- Soft contact between a guitar capo's metal bar and six steel strings; the player may pull it off to replace it.
- Datum: the capo's pivot centre, x along the bar, y away from the strings.
- Bar: 4.5 mm thick, underside flat at y = 19.3. Its top is an arc of R299 with its crown at (17, 25.6). It ends at x = 64.3, with edges rounded about 1 mm.
- The bar grows out of a spine whose face runs from (8.5, 16.3) to (11.4, 26.1).
- Strings: they lie over a fretboard of 240 to 410 mm radius, most often 305. Their middle is at (33, 16.9).
- Load: up to 50 N over the six strings, for hours.
- Sweat and stage heat; 150,000 a year.

Silicone suits a pad that must stretch on, stay on and come off again. The pad is a sleeve with a closed tip. Its hollow is 0.25 mm smaller than the bar on each side, above and below, so it grips by its own stretch and needs no glue.

The string face is hollow to 305 mm, the commonest fretboard. Over 50 mm, a 240 or 410 mm board differs by under 0.3 mm, and the pad is at least 2.65 mm thick under the bar to take that up. The side walls are 1.5 mm. Bevels at heel and nose lead the strings in, and leave about 54 mm of working face.

It is pressed round a core that draws out of the mouth; the bar's taper toward its tip allows this. The mould parts above the string face, so flash stays on the sides and off the strings.

CAD program (FreeCAD, mm):

```python
"""String pad."""

import FreeCAD as App
import Part
from FreeCAD import Vector
import math

CAST_DRAFT = 1.5
BAR_T = 4.5
BAR_EDGE = 1
WAIST = -15  # where back and front of the spine stand upright
BACK, FRONT = (-5.2, 71, 120), (0.3, 64, 145)  # x at the waist, radius above it, radius below it
HEAD = (11.4, 26.1)
KNEE_Y = 16.3
BAR_UNDER, BAR_END, BAR_R = 19.3, 64.3, 1.2
SLEEVE_T, SLEEVE_WALL, SLEEVE_STRETCH = 7, 1, 0.25
SLEEVE_CROWN, SLEEVE_CROWN_R = (17, 26.6), 300
STRING_FACE, FRETBOARD_R = (33, 16.9), 305  # mates with a fretboard of 12 inch radius
SLEEVE_END, SLEEVE_TIP_R, SLEEVE_EDGE, SLEEVE_CHAMFER = 65.3, 2.4, 2.2, 0.6
NOSE_Y, NOSE_ANGLE, HEEL_Y = 16.8, 35, 16.7  # bevels at both ends of the string face

UP = Vector(0, 0, 1)


def bow(side, y):
    """The point at height y on the BACK or FRONT of the spine."""
    x, r = side[0], side[1 if y > WAIST else 2]
    return (x + r - math.sqrt(r * r - (y - WAIST) ** 2), y)


def arch(crown, r, x):
    """The point at x on an arc of radius r whose highest point is crown."""
    return (x, crown[1] - r + math.sqrt(r * r - (x - crown[0]) ** 2))


def polar(length, angle):
    return (length * math.cos(math.radians(angle)), length * math.sin(math.radians(angle)))


def face(*curves):
    return Part.Face(Part.Wire([curve.toShape() for curve in curves]))


def trim(body, point, normal):
    """Keep what lies on the normal's side of an upright plane through point."""
    waste = Part.makeBox(100, 200, 200, Vector(-100, -100, -100))
    waste.Placement = App.Placement(
        Vector(*point, 0), App.Rotation(Vector(1, 0, 0), Vector(*normal, 0))
    )
    return body.cut(waste)


def bar(stretch=0):
    """The bar inside the string pad; with stretch, the pad's hollow."""
    r, under = SLEEVE_CROWN_R - SLEEVE_WALL - stretch, BAR_UNDER + stretch
    crown = (SLEEVE_CROWN[0], SLEEVE_CROWN[1] - SLEEVE_WALL - stretch)
    corner, edge, height = BAR_R - stretch, BAR_EDGE - stretch, BAR_T / 2 - stretch

    # the core runs through the centres of the round corners
    centre = Vector(crown[0], crown[1] - r, 0)
    back, front = bow(BACK, under)[0] + BAR_EDGE, BAR_END - corner
    start, middle, tip = (
        Vector(*arch((crown[0], crown[1] - corner), r - corner, x), 0)
        for x in (back, (back + front) / 2, front)
    )
    heel, toe = Vector(back, under + corner, 0), Vector(front, under + corner, 0)
    core = face(
        Part.LineSegment(start, heel),
        Part.LineSegment(heel, toe),
        Part.LineSegment(toe, tip),
        Part.Arc(tip, middle, start),
    ).extrude(UP * height)

    # section of the rim around the core, drafted and with a round edge
    draft = math.radians(CAST_DRAFT)
    z = height - edge
    x = corner - z * math.tan(draft) - edge / math.cos(draft)
    low, mid, high = (
        Vector(x + edge * math.cos(a), 0, z + edge * math.sin(a))
        for a in (draft, (draft + math.pi / 2) / 2, math.pi / 2)
    )
    inside, outside, inside_top = Vector(0, 0, 0), Vector(corner, 0, 0), Vector(0, 0, height)
    rim = face(
        Part.LineSegment(inside, outside),
        Part.LineSegment(outside, low),
        Part.Arc(low, mid, high),
        Part.LineSegment(high, inside_top),
        Part.LineSegment(inside_top, inside),
    )

    lean = math.degrees(Vector(1, 0, 0).getAngle(tip - centre))
    sweep = math.degrees((tip - centre).getAngle(start - centre))
    rim_under = rim.rotated(Vector(0, 0, 0), UP, -90).translated(toe)
    rim_over = rim.rotated(Vector(0, 0, 0), UP, lean).translated(tip)
    half = core.multiFuse([
        rim_under.extrude(heel - toe),
        rim_under.revolve(toe, UP, 90),
        rim.translated(toe).extrude(tip - toe),
        rim.translated(tip).revolve(tip, UP, lean),
        rim_over.revolve(centre, UP, sweep),
    ]).removeSplitter()
    # drafted both ways from its middle plane, with round edges
    return half.fuse(half.mirror(Vector(0, 0, 0), UP))


knee = bow(FRONT, KNEE_Y)
middle_x = (knee[0] + SLEEVE_END) / 2
top, crest, tip = (
    Vector(*arch(SLEEVE_CROWN, SLEEVE_CROWN_R, x), -SLEEVE_T / 2)
    for x in (knee[0], middle_x, SLEEVE_END)
)
start, middle, end = (
    Vector(*arch(STRING_FACE, FRETBOARD_R, x), -SLEEVE_T / 2)
    for x in (knee[0], middle_x, SLEEVE_END)
)

sleeve = face(
    Part.Arc(start, middle, end),
    Part.LineSegment(end, tip),
    Part.Arc(tip, crest, top),
    Part.LineSegment(top, start),
).extrude(UP * SLEEVE_T)
tip_edge = max(sleeve.Edges, key=lambda e: e.CenterOfMass.x + e.CenterOfMass.y)
sleeve = sleeve.makeFillet(SLEEVE_TIP_R, [tip_edge])

rims = [
    e
    for e in sleeve.Edges
    if abs(e.CenterOfMass.z) > SLEEVE_T / 2 - 0.01
    and e.CenterOfMass.x > HEAD[0]
    and e.CenterOfMass.y > STRING_FACE[1]
]
sleeve = sleeve.makeFillet(SLEEVE_EDGE, rims)

string_face = min(sleeve.Faces, key=lambda f: f.CenterOfMass.y)
string_edges = sorted(string_face.Edges, key=lambda e: e.CenterOfMass.z)
sleeve = sleeve.makeChamfer(SLEEVE_CHAMFER, [string_edges[0], string_edges[-1]])

sleeve = trim(sleeve, (SLEEVE_END, NOSE_Y), polar(1, 90 + NOSE_ANGLE))
# the plane in which the string pad meets the head of the spine
sleeve = trim(sleeve, knee, (HEAD[1] - knee[1], knee[0] - HEAD[0]))
sleeve = trim(sleeve, (knee[0], HEEL_Y), polar(1, 45))

result = sleeve.cut(bar(SLEEVE_STRETCH))
Part.show(result)
```
